Shaft for a 400 W motor, up to 4000 rpm and 1.8 N m either way. All positions run rearward from the mounting face.

It ends 37 mm in front of that face as a 14 h7 journal for pulleys held by a set screw. A belt pulls there with 197 N, 10 mm from the end.

A 6004 bearing (20 mm bore) sits at 9 to 21 mm, already in its bracket when the shaft is pressed in from behind. A 6201 (12 mm bore) sits at 58 to 68 mm. Between them come, from the rear, a rotor core of 22 mm bore at 30 to 54 mm, with a 0.8 mm ring of 22.1 mm bore at each end, and a bonded magnet ring of 16 mm bore from 54.8 mm.

No circlips. 10,000 a year.

Everything but the front bearing goes on from the rear, so the diameters fall from a 26 mm collar towards both ends. The collar's front face stops the 6004 and its rear face stops the rotor, without circlips.

The most stressed section is the 14 mm root at 9 mm: 197 N × 36 mm / 269 mm³ = 26 MPa. Plain C45 is ample, and an R1 fillet eases the step.

The core's seat is knurled to 22.05 mm, so it grips the 22 mm bore. The magnet's seat is 15.95 mm, which leaves room for adhesive. The bearing journals are 20.01 and 12.01 mm for a light press. They are ground between centres, with 1.5 mm wide undercuts at their shoulders so that the wheel runs out and the rings seat square.

A flat, 1 mm deep and 30 mm long, takes the set screw and keeps its burr off the round.

CAD program (CadQuery, mm):

```python
"""Shaft."""

import math
import cadquery as cq

FRONT_BEARING = (20, 42, 12, 27, 6.35)
FRONT_BEARING_Z = 9
HUB_END = FRONT_BEARING_Z + FRONT_BEARING[2]
REAR_BEARING = (12, 32, 10, 18.4, 6)
REAR_BEARING_Z = 58
WAVE_Z = REAR_BEARING_Z + REAR_BEARING[2]
SHEET, SHEETS = 0.5, 48
STACK = SHEET * SHEETS
STACK_Z = 30
STACK_END = STACK_Z + STACK
CORE_BORE = 22
CORE_GRIP = 0.05
BOND = 0.05
END_RING_T = 0.8
CORE_Z, CORE_END = STACK_Z - END_RING_T, STACK_END + END_RING_T
SENSOR_MAGNET = (16, 38, 2.2)  # bore, outside, thickness of the web
SHAFT_D = 13.99
SHAFT_OUT = 37
SHAFT_ROOT_R = 1
SHAFT_CHAMFERS = (0.5, 0.5, 0.5, 0.5, 0.3, 0.5, 0.5)  # at each outside corner, from the front
FLAT_DEEP = 1
FLAT_L = 30
CENTRE_D = 3
COLLAR_D = 26
JOURNAL_GRIP = 0.01  # k5
UNDERCUT_W, UNDERCUT_DEEP = 1.5, 0.2


def tan(degrees):
    return math.tan(math.radians(degrees))


def shaft_steps():
    """The shaft's diameters from the front: diameter, from, to."""
    return [
        (SHAFT_D, -SHAFT_OUT, FRONT_BEARING_Z),
        (FRONT_BEARING[0] + JOURNAL_GRIP, FRONT_BEARING_Z, HUB_END),
        (COLLAR_D, HUB_END, CORE_Z),
        (CORE_BORE + CORE_GRIP, CORE_Z, CORE_END),  # knurled
        (SENSOR_MAGNET[0] - BOND, CORE_END, REAR_BEARING_Z),
        (REAR_BEARING[0] + JOURNAL_GRIP, REAR_BEARING_Z, WAVE_Z),
    ]


def shaft_undercuts():
    """Grinding reliefs at the bearings' shoulders: diameter, from."""
    return [(FRONT_BEARING[0] - 2 * UNDERCUT_DEEP, HUB_END - UNDERCUT_W), (REAR_BEARING[0] - 2 * UNDERCUT_DEEP, REAR_BEARING_Z)]


def corner(body, point):
    """The round edge of the body at a (radius, z) point."""
    r, z = point
    return body.edges("%CIRCLE").filter(lambda e: abs(e.radius() - r) < 1e-3 and abs(e.Center().z - z) < 1e-3)


steps = shaft_steps()
points = [(0, -SHAFT_OUT), *[(d / 2, z) for d, *ends in steps for z in ends], (0, WAVE_Z)]
shaft = cq.Workplane("XZ").polyline(points).close().revolve(360, (0, 0), (0, 1))
shaft = corner(shaft, points[2]).fillet(SHAFT_ROOT_R)
for k, size in zip((1, 3, 5, 6, 8, 10, 12), SHAFT_CHAMFERS):
    shaft = corner(shaft, points[k]).chamfer(size)
for d, z in shaft_undercuts():
    shaft = shaft.cut(cq.Workplane("XY", origin=(0, 0, z)).circle(d / 2 + 1).circle(d / 2).extrude(UNDERCUT_W))
# a 60 degree centre in each end
deep = CENTRE_D / 2 / tan(30)
for z, way in ((-SHAFT_OUT, 1), (WAVE_Z, -1)):
    shaft = shaft.cut(cq.Workplane(obj=cq.Solid.makeCone(CENTRE_D / 2, 0, deep, cq.Vector(0, 0, z), cq.Vector(0, 0, way))))
# flat for the set screw of a pulley or coupling
shaft = shaft.cut(
    cq.Workplane("XY", origin=(SHAFT_D / 2 - FLAT_DEEP, 0, -SHAFT_OUT))
    .box(2 * FLAT_DEEP, SHAFT_D, FLAT_L, centered=(False, True, False))
)

result = shaft
```
